Moving top of a six-axis fibre-alignment stage. Datum: centre of its top face, mm.
- It rests on three 3 mm balls at radius 27.5 and 90, 210, 330°, their centres 4.1 below the top. Each ball runs in a bonded bronze seat, 4.45 across and 3.6 high, whose upper end is 1 below the top.
- Beside each ball a hold-down plate hangs from two M2 screws at radius 31, ±5 across, pulling down with 1.6 N.
- Under each ball a carriage 8.4 wide rises outward at 30°. It is 8 below the top at radius 31. A dip 0.7 deep crosses it, with its floor from radius 32.9 to 36, and puts it 7.1 below the top at radius 34. Along its middle a keeper stands higher, 5.95 below the top at radius 34; it is 3 wide, and 6.4 from radius 35.9 outward. The platform tilts ±15° and twists ±20° over it.
- Holders: four M2.5 on a 30 circle at 45°; M1.6 at the corners of 30 x 30, 35 x 35, 25 x 15 and 15 x 25 rectangles; M1.6 at (22.5, 0), (24.3, ±12), repeated at 30° and every 60°.
- 20 light path.
- 5 N down, 2.5 N sideways; 80 a year.

Every gram here is lifted by the drives, so the platform is 6061-T6: a disc 60 across, which leaves 2.1 outside the outermost M1.6 threads. At 80 a year it is milled, with outline, lugs and ball pockets cut from below in one holding so that the three pockets share one set-up. Top and threads follow.

The disc is 6 thick, which takes M1.6 threads 3.2 deep without breaking through. Over the carriages that would be too thick, so three recesses, 15 wide from radius 24.8 outward, leave lugs of 3.2. The lugs reach radius 34, 3 beyond the hold-down screws, and give seat, plate and carriage room when the platform tilts.

Each ball pocket is 4.5 across. It stops 1 below the top, so the upper face stays closed and the seat has a firm end stop. The lugs' roots are rounded R2.1. The centre opening is 25, and the M2.5 holes go right through.

The part in FreeCAD (millimetres):

```python
"""Platform. Its top face lies on z = 0."""

import math
import FreeCAD as App
import Part
from FreeCAD import Vector

PITCH = {1.6: 0.35, 2: 0.4, 2.5: 0.45, 3: 0.5, 4: 0.7}
DRILL_ANGLE = 140
EDGE = 0.3  # edge breaks and lead-ins
OPENING_D = 25
TOWER_ANGLES = (90, 210, 330)
HEIGHT, PLATFORM_D, PLATFORM_H = 45, 60, 6
LUG_R, LUG_W, LUG_H, LUG_CORNER, LUG_ROOT = 34, 15, 3.2, 0.6, 2.1
RECESS_R, RECESS_CORNER = 24.8, 3.1
CORE_PCD = 30  # four M2.5
GRID_SIZES = [(30, 30), (35, 35), (25, 15), (15, 25)]  # M1.6 at the corners of each
GROUP_HOLES = [(22.5, 0), (24.3, -12), (24.3, 12)]  # M1.6, six times round
PLATFORM_TAP = (3.2, 3.8)
BALL_R = 27.5
CUP_H = 3.6
CUP_TOP = 44
CUP_POCKET_D = 4.5
HOOK_R = 31
HOOK_SCREW_Y = 5
ORIGIN, UP = Vector(0, 0, 0), Vector(0, 0, 1)


def turned(point, angle):
    """A point in plan, turned about the middle."""
    return App.Rotation(UP, angle).multVec(Vector(*point, 0))


PLATFORM_HOLES = [Vector(sx * w / 2, sy * h / 2, 0) for w, h in GRID_SIZES for sx in (-1, 1) for sy in (-1, 1)]
PLATFORM_HOLES += [turned(p, 30 + 60 * k) for k in range(6) for p in GROUP_HOLES]
CORE_HOLES = [turned((CORE_PCD / 2, 0), 45 + 90 * k) for k in range(4)]
HOOK_HOLES = [turned((HOOK_R, side * HOOK_SCREW_Y), angle) for angle in TOWER_ANGLES for side in (-1, 1)]


def bored(d, depth):
    return Part.makeCylinder(d / 2, depth, Vector(0, 0, -depth))


def drilled(d, depth):
    point = d / 2 / math.tan(math.radians(DRILL_ANGLE / 2))
    return bored(d, depth).fuse(Part.makeCone(0, d / 2, point, Vector(0, 0, -depth - point)))


def tapped(m, thread, drill):
    return bored(m, thread).fuse(drilled(m - PITCH[m], drill))


def countersunk(d):
    return Part.makeCone(0, d / 2, d / 2, Vector(0, 0, -d / 2))


def disc(height):
    """The round plate, with its seam at the first tower."""
    return bored(PLATFORM_D, height).rotated(ORIGIN, UP, TOWER_ANGLES[0])


def at_towers(shape):
    return [shape.rotated(ORIGIN, UP, angle) for angle in TOWER_ANGLES]


def upright_edges(shape):
    """The upright edges, each with its distance from the middle."""
    return [(e, math.hypot(e.CenterOfMass.x, e.CenterOfMass.y)) for e in shape.Edges if e.BoundBox.ZLength > EDGE]


def lug_plate():
    lug = Part.makeBox(LUG_W, LUG_W, LUG_H, Vector(LUG_R - LUG_W, -LUG_W / 2, -LUG_H))
    plate = disc(LUG_H).multiFuse(at_towers(lug)).removeSplitter()
    plate = plate.makeFillet(LUG_CORNER, [e for e, r in upright_edges(plate) if r > LUG_R])
    return plate.makeFillet(LUG_ROOT, [e for e, r in upright_edges(plate) if r < PLATFORM_D / 2 + EDGE])


def skirt():
    recess = Part.makeBox(LUG_W, LUG_W, PLATFORM_H, Vector(RECESS_R, -LUG_W / 2, -PLATFORM_H))
    recess = recess.makeFillet(RECESS_CORNER, [e for e, r in upright_edges(recess)])
    return disc(PLATFORM_H).cut(at_towers(recess))


platform = lug_plate().fuse(skirt()).removeSplitter()
platform = platform.cut(bored(OPENING_D, PLATFORM_H).fuse(countersunk(OPENING_D + 2 * EDGE)))

holes = [bored(2.5, PLATFORM_H).translated(p) for p in CORE_HOLES]
holes += [bored(2, LUG_H).translated(p) for p in HOOK_HOLES]
holes += [tapped(1.6, *PLATFORM_TAP).translated(p) for p in PLATFORM_HOLES]
holes += at_towers(bored(CUP_POCKET_D, CUP_H).translated(Vector(BALL_R, 0, CUP_TOP - HEIGHT)))

result = platform.cut(holes).removeSplitter()
Part.show(result)
```
